Join a blower to its exhaust duct, inside a robot vacuum. The blower stands on soft mounts and trembles a little; the duct is fixed to the body and shouldn't pick that up.

Take the blower's outlet as datum. Both ends have the same outside: 16 mm wide, 18 high, corners of radius 2.6. They face each other in line, with 0.2 mm between them, and each is straight for at least 6 mm back from its end. The pressure inside is at most 1,000 Pa, the air is filtered, and it gets no more than warm. The fitter pushes the joint together by hand before both go into the robot, with no tool and no glue. Yearly need: 300,000.

A stretched rubber sleeve does three jobs here: it seals, it grips without a clip, and it lets the blower move. A rigid socket would pass the vibration on, and a foam gasket would need something to press it.

Inside, it measures 15.5 x 17.5 mm, 0.25 less than the ducts on every side. That stretches it by about 2.5 %, enough to hold against 1,000 Pa, which pushes the ends apart with only 0.3 N (16 x 18 mm), yet easy to push on by hand.

It is 11 mm long and sits across the gap, so each end gets a little over 5 mm of grip. The wall is 1.45 mm. The section is the same along its whole length, without ribs or lips, so it can go on either way round. It is pressed from a charge of rubber in a simple mould.

The part in OpenSCAD (millimetres):

```openscad
// Duct sleeve. Stretched over the blower's spout and the exhaust duct.

$fn = 96;

FAN_Z = [35, 53];
DUCT_W = 16;
SPOUT_R = 2.6;

// The spout's section, with every side moved outward by grow.
module spout_section(grow) {
    offset(r = SPOUT_R + grow)
        square([DUCT_W - 2 * SPOUT_R, FAN_Z[1] - FAN_Z[0] - 2 * SPOUT_R], center = true);
}

module sleeve() {
    difference() {
        linear_extrude(height = 11, center = true) spout_section(1.2);
        linear_extrude(height = 12, center = true) spout_section(-0.25);
    }
}

sleeve();
```
